In the water feed of a car wash, a rotary union's housing must be kept from turning with the shaft below it, yet be held in no other way. The holder hangs from a stainless swivel post whose foot ends in a 33 mm spigot, 4 mm long. The housing, 25 mm in radius, starts 26 mm below that foot; from its side an 8 mm pin stands out, 50 mm below the foot, with its plain shank between 23 and 43 mm from the common axis. Seal drag is about 2 N m, the post may rise 8 mm, and the two axes may be 1 mm apart. Spray reaches it; 200 a year.

Only rotation may be blocked, so the pin runs loose in an upright slot. The slot is 10 mm wide for the 8 mm pin, which allows 1 mm each way, and 26 mm long, which allows 9 mm up or down against the 8 mm needed.

The sheet is an L: a flat top with a 33.3 mm hole that fits round the post's spigot, and a leg that hangs beside the housing at 36 mm radius. There it clears the 25 mm body by 9 mm and stays within the pin's plain length. Drag gives 2/0.036 = 56 N at the pin. The leg takes it edge-on across its 44 mm width, so 4 mm of sheet is ample.

It is laser-cut from 304 and folded once, and can be welded to the stainless post without a later coating.

The part in FreeCAD (millimetres):

```python
"""Torque fork. Turns the union's housing with the swivel post, by a pin that is loose in its slot, so that the water hose, which runs from the housing up inside the post, takes no twist."""

import math

import FreeCAD as App
import Part
from FreeCAD import Vector

STRIP = 4
BEND_R = {STRIP: 5}
SPINDLE_TOP = 2738
UNION_PIN_Z = 84
RISER_Z = 2872
RISER_SPIGOT = 33
FORK_W = 44
FORK_REACH = 36
FORK_SLOT = (16, 10)


def bent_section(line, t, y):
    """The edge of a sheet, t thick, bent square down along the middle line (x, z), at y."""
    (x0, z0), (x1, _), (_, z1) = line
    r_in = BEND_R[t]
    r_out = r_in + t
    cx = x1 - t / 2 - r_in
    cz = z0 - t / 2 - r_in

    def on_bend(r):
        return Vector(cx + r * math.sqrt(0.5), y, cz + r * math.sqrt(0.5))

    top_end = Vector(x0, y, cz + r_out)
    top_bend = Vector(cx, y, cz + r_out)
    outer_bend = Vector(cx + r_out, y, cz)
    outer_end = Vector(cx + r_out, y, z1)
    inner_end = Vector(cx + r_in, y, z1)
    inner_bend = Vector(cx + r_in, y, cz)
    under_bend = Vector(cx, y, cz + r_in)
    under_end = Vector(x0, y, cz + r_in)
    edges = [
        Part.LineSegment(top_end, top_bend).toShape(),
        Part.Arc(top_bend, on_bend(r_out), outer_bend).toShape(),
        Part.LineSegment(outer_bend, outer_end).toShape(),
        Part.LineSegment(outer_end, inner_end).toShape(),
        Part.LineSegment(inner_end, inner_bend).toShape(),
        Part.Arc(inner_bend, on_bend(r_in), under_bend).toShape(),
        Part.LineSegment(under_bend, under_end).toShape(),
        Part.LineSegment(under_end, top_end).toShape(),
    ]
    return Part.Face(Part.Wire(edges))


def upright_slot(x, z, length, width):
    """A slot across x, centred on z, with length between the centres of its ends."""
    r = width / 2
    low = z - length / 2
    high = z + length / 2
    edges = [
        Part.LineSegment(Vector(x, r, low), Vector(x, r, high)).toShape(),
        Part.Arc(Vector(x, r, high), Vector(x, 0, high + r), Vector(x, -r, high)).toShape(),
        Part.LineSegment(Vector(x, -r, high), Vector(x, -r, low)).toShape(),
        Part.Arc(Vector(x, -r, low), Vector(x, 0, low - r), Vector(x, r, low)).toShape(),
    ]
    return Part.Face(Part.Wire(edges))


FORK_DROP = RISER_Z - SPINDLE_TOP - UNION_PIN_Z
FORK_LINE = [(-FORK_W / 2, STRIP / 2), (FORK_REACH, STRIP / 2), (FORK_REACH, -FORK_DROP - 20)]

fork = bent_section(FORK_LINE, STRIP, -FORK_W / 2).extrude(Vector(0, FORK_W, 0))
spigot_hole = Part.makeCylinder((RISER_SPIGOT + 0.3) / 2, 3 * STRIP, Vector(0, 0, -STRIP))
pin_slot = upright_slot(FORK_REACH - STRIP, -FORK_DROP, *FORK_SLOT).extrude(Vector(2 * STRIP, 0, 0))
fork = fork.cut(spigot_hole).cut(pin_slot)

result = fork
Part.show(result)
```
